Touch and flashover cover for the live terminal of a 10 kV transformer. It goes on last, after the cable is connected, and comes off by hand for service. Heights are from the top of the terminal's resin turret.

- Turret: 18 mm across at the top, 18.7 mm at 8 mm below; the coil's surface lies 13 mm below.
- Metal to cover: nuts, lug and washer up to 10.7 mm, 9.2 mm across corners, on an M5 stud that ends at 19.5 mm.
- The lug lies 4.7 mm up. Its 6 mm cable leaves sideways, away from an earthed terminal 39 mm off.
- It must stay on without any fastener while the machine is carried.
- Cabinet interior, room at -10 to 50 °C.
- 500 pieces a year.

The cable is already in place, so the cap cannot be threaded over it. It is pushed down instead, and a hood with an open underside straddles lug and cable. The hood reaches 30 mm from the stud and is 12 mm wide inside, 3 mm more than the cable on each side. Its open side faces the coil's resin.

Silicone insulates and stretches, so the cap holds itself. A 4.5 mm socket grips the 5 mm stud over about 7 mm, and an 18 mm skirt reaches 8 mm down the widening turret. The inner roof is at 12 mm, 1.3 mm above the upper nut.

The walls are 3 mm thick. Even with earthed metal touching the outside they would see 10/3 = 3.3 kV/mm on average. In the silicone the field is highest in the socket, at the surface of the thin stud: 10/(2.5 × ln(5.25/2.5)) = 5.4 kV/mm. Silicone rubber stands about 20 kV/mm for a short time. Air is weaker. The 0.5 mm of it left above the stud, under 3 mm of silicone with a permittivity of about 3, would see 10/(0.5 + 3/3) = 6.7 kV/mm, and so thin a gap sparks at about 5 kV/mm. The sparks would not pierce the wall at once but would erode it, so no earthed metal or wire may lie against the cap.

Two-part silicone is cast under vacuum, which keeps bubbles out of the wall. With hood, skirt and socket all open downward, a simple two-part mould is enough, and that suits 500 a year.

The part in FreeCAD (millimetres):

```python
"""Post cap. Silicone cover, pushed down over the wired high-voltage post; the turret's top lies at z = 0.

Its socket grips the stud and its skirt the turret. The hood straddles lug and cable, and its open underside faces the resin of the coil."""

import FreeCAD as App
import Part
from FreeCAD import Vector

RIGHT = Vector(1, 0, 0)
TURRET_TOP_D = 18
CAP_WALL, CAP_SKIRT, CAP_ROOF, CAP_SOCKET_D, CAP_SOCKET_TOP, HOOD_W, HOOD_L, HOOD_Z = 3, 8, 12, 4.5, 20, 12, 30, 6


def rod(d, z0, z1):
    """A round boss or hole along z."""
    return Part.makeCylinder(d / 2, z1 - z0, Vector(0, 0, z0))


def hood_arch(width):
    r = width / 2
    left, right = Vector(0, -r, HOOD_Z), Vector(0, r, HOOD_Z)
    arc = Part.Arc(right, Vector(0, 0, HOOD_Z + r), left).toShape()
    legs = Part.makePolygon([left, Vector(0, -r, -CAP_SKIRT), Vector(0, r, -CAP_SKIRT), right])
    return Part.Face(Part.Wire([arc] + legs.Edges))


bosses = []
for d, roof in ((TURRET_TOP_D, CAP_ROOF), (CAP_SOCKET_D, CAP_SOCKET_TOP)):
    top = roof + CAP_WALL
    boss = rod(d + 2 * CAP_WALL, -CAP_SKIRT, top)
    bosses.append(boss.makeFillet(2, [e for e in boss.Edges if e.CenterOfMass.z > top - 0.01]))

cap = bosses[0].fuse(bosses[1]).removeSplitter()
cap = cap.fuse(hood_arch(HOOD_W + 2 * CAP_WALL).extrude(RIGHT * HOOD_L)).removeSplitter()
cap = cap.cut(hood_arch(HOOD_W).extrude(RIGHT * HOOD_L))
cap = cap.cut(rod(TURRET_TOP_D, -CAP_SKIRT, CAP_ROOF))
cap = cap.cut(rod(CAP_SOCKET_D, CAP_ROOF, CAP_SOCKET_TOP))

result = cap.removeSplitter()
Part.show(result)
```
